Stacked 320 deep to 160 mm, this sheet forms the magnetic core and also the outer body of a four-pole, three-phase induction motor; 6.4 million are needed a year. Its rotor is 69.4 mm in diameter and needs a 0.3 mm air gap with a peak field of 0.75 T. The winding has three coil sides per pole and phase, each of 42 wires of 0.75 mm plus paper insulation. The end plates are 130 mm square with 21.5 mm corner chamfers, and their 116 mm bores must stay sealed from the cooling air, which flows lengthwise through the body. From the motor axis, four M5 tie bolts pass on a 125.5 mm circle at 21.3° from the centre lines, and four 5 mm pins at 21.3° on the other side. The supply reaches 333 Hz, but the full field is needed only up to about 50 Hz; above that it falls as the frequency rises.

Four poles, three phases and three coil sides each make 36 slots. The sheet is M400-50A, 0.5 mm thick, stamped in a progressive die.

The slots widen from 3.4 to 5.4 mm, which leaves teeth of an even 3.0 mm. Each tooth gathers the flux of a 6.1 mm pitch, so it carries 0.75 × 6.1 / 3.0 = 1.5 T. Behind the slots at least 12 mm of iron runs round inside the bolts and ducts, at about 1.1 T. At 333 Hz the air gap's field is down to about 0.75 × 50 / 333 = 0.11 T, and the teeth carry 0.23 T. Field times frequency, which drives the eddy currents, is then no higher than at 50 Hz, so 0.5 mm sheet is thin enough. The slot mouth is 2.2 mm wide, enough for the 0.75 mm wires.

Air needs no casing: the square's corners carry little flux, so each holds four ducts of about 105 mm², all outside a 121 mm circle and clear of the sealed bore.

Four half-shears, 2.5 mm wide and 0.25 mm deep, lock each sheet to the next in the die, so nobody stacks loose sheets. If all sheets were alike, though, each pack would lock to the next one too. So one sheet of every 320, at the end where the pegs would stand out, has 2.5 mm through holes in place of the four locks. Its neighbour's pegs, 0.25 mm high, still lock into these holes, and nothing stands out of the pack. The die has a punch for each hole, which cuts only on every 320th stroke. The program draws this end sheet if END_SHEET is True, and otherwise one of the other 319. Bolt holes are 5.5 mm and pin holes 5.1 mm.

The model, in FreeCAD:

```python
"""Stator lamination."""

import math
import FreeCAD as App
import Part
from FreeCAD import Vector

BODY, BODY_CORNER = 130, 21.5
SHEET = 0.5
TIE_PCD = 125.5
TIE_ANGLE = 21.3
TIE_HOLE = 5.5
DUCTS = [[(60.8, 1.3), (74, 1.3), (74, 10.2), (60.2, 8.2)], [(59.8, 10.7), (74, 12.8), (65.8, 21.8), (57.6, 19)]]
DUCT_R = 1.6
BORE_D = 70
SLOTS = 36
SLOT_MOUTH, SLOT_LIP, SLOT_START, SLOT_END = 2.2, 35.8, 36.5, 48
SLOT_NARROW, SLOT_WIDE, SLOT_R = 3.4, 5.4, 2.3
LOCKS, LOCK_D, LOCK_H, STATOR_LOCK_PCD = 4, 2.5, 0.25, 111  # half-shears, by which the die interlocks the sheets into a pack
END_SHEET = False  # True draws the one sheet in every 320 whose locks are punched through, so that packs come apart
PIN_HOLE = 5.1


def polar(radius, angle):
    return radius * math.cos(math.radians(angle)), radius * math.sin(math.radians(angle))


def ring_of(diameter, start, count=4):
    return [polar(diameter / 2, start + 360 * k / count) for k in range(count)]


def turned_by(points, angle):
    c, s = polar(1, angle)
    return [(x * c - y * s, x * s + y * c, *rest) for x, y, *rest in points]


def octagon(width, corner, radius=0):
    half = width / 2
    return [p for k in range(4) for p in turned_by([(half, half - corner, radius), (half - corner, half, radius)], 90 * k)]


def outline(points):
    """A face through corners (u, v) or (u, v, radius)."""
    places = [Vector(p[0], p[1], 0) for p in points]
    corners = []
    for k, (u, v, *radius) in enumerate(points):
        corner = places[k]
        if any(radius):
            r = radius[0]
            back = (places[k - 1] - corner).normalize()
            ahead = (places[(k + 1) % len(places)] - corner).normalize()
            half = back.getAngle(ahead) / 2
            setback = r / math.tan(half)
            middle = corner + (back + ahead).normalize() * (r / math.sin(half) - r)
            corners.append([corner + back * setback, middle, corner + ahead * setback])
        else:
            corners.append([corner])
    edges = []
    for corner, following in zip(corners, corners[1:] + corners[:1]):
        if len(corner) == 3:
            edges.append(Part.Arc(*corner).toShape())
        edges.append(Part.LineSegment(corner[-1], following[0]).toShape())
    return Part.Face(Part.Wire(edges))


def punch(points):
    return outline(points).extrude(Vector(0, 0, SHEET))


def drills(places, diameter):
    return [Part.makeCylinder(diameter / 2, SHEET, Vector(x, y, 0)) for x, y in places]


TIE_BOLTS, STACK_PINS = ring_of(TIE_PCD, TIE_ANGLE), ring_of(TIE_PCD, -TIE_ANGLE)
STATOR_LOCKS = ring_of(STATOR_LOCK_PCD, 0, LOCKS)
SLOT_ANGLES = [(k + 0.5) * 360 / SLOTS for k in range(SLOTS)]
DUCT_OUTLINES = [turned_by([(u, side * v, DUCT_R) for u, v in duct], 45 + 90 * k) for k in range(4) for duct in DUCTS for side in (1, -1)]
SLOT_SIDE = [(BORE_D / 2 - 1, SLOT_MOUTH / 2), (SLOT_LIP, SLOT_MOUTH / 2), (SLOT_START, SLOT_NARROW / 2), (SLOT_END, SLOT_WIDE / 2, SLOT_R)]
SLOT = SLOT_SIDE + [(u, -v, *r) for u, v, *r in SLOT_SIDE[::-1]]


def interlocks(places, z):
    """The slugs that the die pushes half through a sheet: each leaves a pit below and stands as a peg above."""
    return [Part.makeCylinder(LOCK_D / 2, LOCK_H, Vector(x, y, z)) for x, y in places]


part = punch(octagon(BODY, BODY_CORNER, 1))

# The bore's seam lies in a slot mouth, so that every tooth tip is one face
bore = Part.makeCylinder(BORE_D / 2, SHEET)
part = part.cut(bore.rotated(Vector(0, 0, 0), Vector(0, 0, 1), SLOT_ANGLES[0]))

part = part.cut([punch(turned_by(SLOT, angle)) for angle in SLOT_ANGLES])
part = part.cut([punch(duct) for duct in DUCT_OUTLINES])
part = part.cut(drills(TIE_BOLTS, TIE_HOLE) + drills(STACK_PINS, PIN_HOLE))

if END_SHEET:
    part = part.cut(drills(STATOR_LOCKS, LOCK_D))
else:
    part = part.cut(interlocks(STATOR_LOCKS, 0))
    part = part.fuse(interlocks(STATOR_LOCKS, SHEET))

result = part.removeSplitter()
Part.show(result)
```
